80,000 a year, four to a lamp: small cushions that keep a 190 g battery pack from rattling. The pack is 70 mm long and 38 by 38 mm in section, with long edges rounded to 9.5 mm. Two cushions sit on its ends, where the gap to the drafted aluminium wall varies from 1.9 to 2.5 mm. Two sit on its back, 2 mm from a flat plastic retainer. Measured from the retainer's centre, notches for the leads take up the middle to X ±14, and its edges are at X ±34 and Y ±18.5. One part should serve all four places. The cells swell slightly with age and must not be squeezed hard.

One size for four places means that the tightest place rules. On the retainer, the strip between notch and edge is 20 mm wide, so the cushion is 20 mm wide and 30 mm high; that also fits the pack's ends.

Closed-cell foam 3 mm thick is squeezed to 2 mm at the back, a third of its thickness, over the 19 mm of height where the pack is flat. Above and below, the pack's rounded edges fall away, and the squeeze fades to nothing about 14 mm from the middle. At the ends it takes up the wall's draft and still touches at the widest gap, 2.5 mm. Foam also gives way as the cells swell, which a moulded rib would not. The corners have a 2 mm radius. Self-adhesive sheet and a steel-rule die suit a flat part in this number, and the cushions are stuck to the pack before it goes in.

The model, in FreeCAD:

```python
"""Pack cushion."""

import FreeCAD as App
import Part
from FreeCAD import Vector

CUSHION_W = 20
CUSHION_H = 30
CUSHION_T = 3

r = 2

cushion = Part.makeBox(
    CUSHION_W, CUSHION_H, CUSHION_T, Vector(-CUSHION_W / 2, -CUSHION_H / 2, 0)
)
vertical_edges = [
    e for e in cushion.Edges
    if abs(e.Vertexes[0].Z - e.Vertexes[-1].Z) > CUSHION_T / 2
]
result = cushion.makeFillet(r, vertical_edges)

Part.show(result)
```
